A drone's propeller motor turns in two ball bearings, and this part ties its rotating bell to them. 480 a year.

Datum: top face of the bell, on the rotor axis, z up.
- The bell is 7 mm thick here, with a bore of 11.965 mm.
- Two bearings, 12 mm bore, with inner rings from z = -14 to -22 and from -29 to -37. Spacers fill the gaps.
- A retaining ring, 2.5 mm thick, must press on the lower ring's underside at z = -37 and hold the whole stack together.
- Above the bell sits the propeller hub, with a 16 mm bore that must be centred.

The propeller lifts the bell with up to 147 N; its torque goes from bell to hub directly. Speed is up to 4,500 rpm. Water can reach the ends.

Lift tries to pull the bell up off the bearings, so the shaft has a head above the bell, and a screw and the retaining ring below. The head is 15.95 mm across and 3 mm high, and the same head centres the propeller hub.

I turn it from 303 stainless steel, which needs no plating that would alter the fits, and then grind the 12 mm journal. The bell's smaller bore gives 0.035 mm of interference.

The lower end stops at z = -36.5, half a millimetre short of the bearing's underside. Without that, the retaining ring would seat on the shaft and leave the stack loose. The end is threaded M5, 12 mm deep in a 17 mm hole. 147 N on that screw is about 10 MPa, so its strength is free for clamping.

The model, in CadQuery:

```python
"""Motor shaft. The bell's top face, z = 0 in the brief, is at z = 74 here."""

from math import radians, tan
import cadquery as cq

SPIGOT_PLAY = 0.05
LEAD_IN = 0.5
MOTOR_SPIGOT_Z = 35
BEARING_BORE = 12
BEARING_W = 8
BEARING_SPRING = (27.6, 21.3, 2)
SPACER_LENGTH = 7
BEARING_ZS = tuple(MOTOR_SPIGOT_Z + BEARING_SPRING[2] + k * (BEARING_W + SPACER_LENGTH) for k in (0, 1))
BELL_SEAT_Z = 74
SHAFT_HEAD_D, SHAFT_HEAD_H, SHAFT_END_Z = 16, 3, BEARING_ZS[0] + 0.5
SHAFT_HOLE = 17
SHAFT_THREAD = 12

r, head, top, end = BEARING_BORE / 2, (SHAFT_HEAD_D - SPIGOT_PLAY) / 2, BELL_SEAT_Z + SHAFT_HEAD_H, SHAFT_END_Z

shaft = (
    cq.Workplane("XZ")
    .polyline([
        (2.5, end), (r - LEAD_IN, end), (r, end + LEAD_IN), (r, BELL_SEAT_Z),
        (head, BELL_SEAT_Z), (head, top - LEAD_IN), (head - LEAD_IN, top), (0, top),
        (0, end + SHAFT_HOLE), (2.1, end + SHAFT_HOLE - 2.1 * tan(radians(20))),
        (2.1, end + SHAFT_THREAD), (2.5, end + SHAFT_THREAD),
    ])
    .close()
    .revolve(360, (0, 0, 0), (0, 1, 0))
)

result = shaft
```
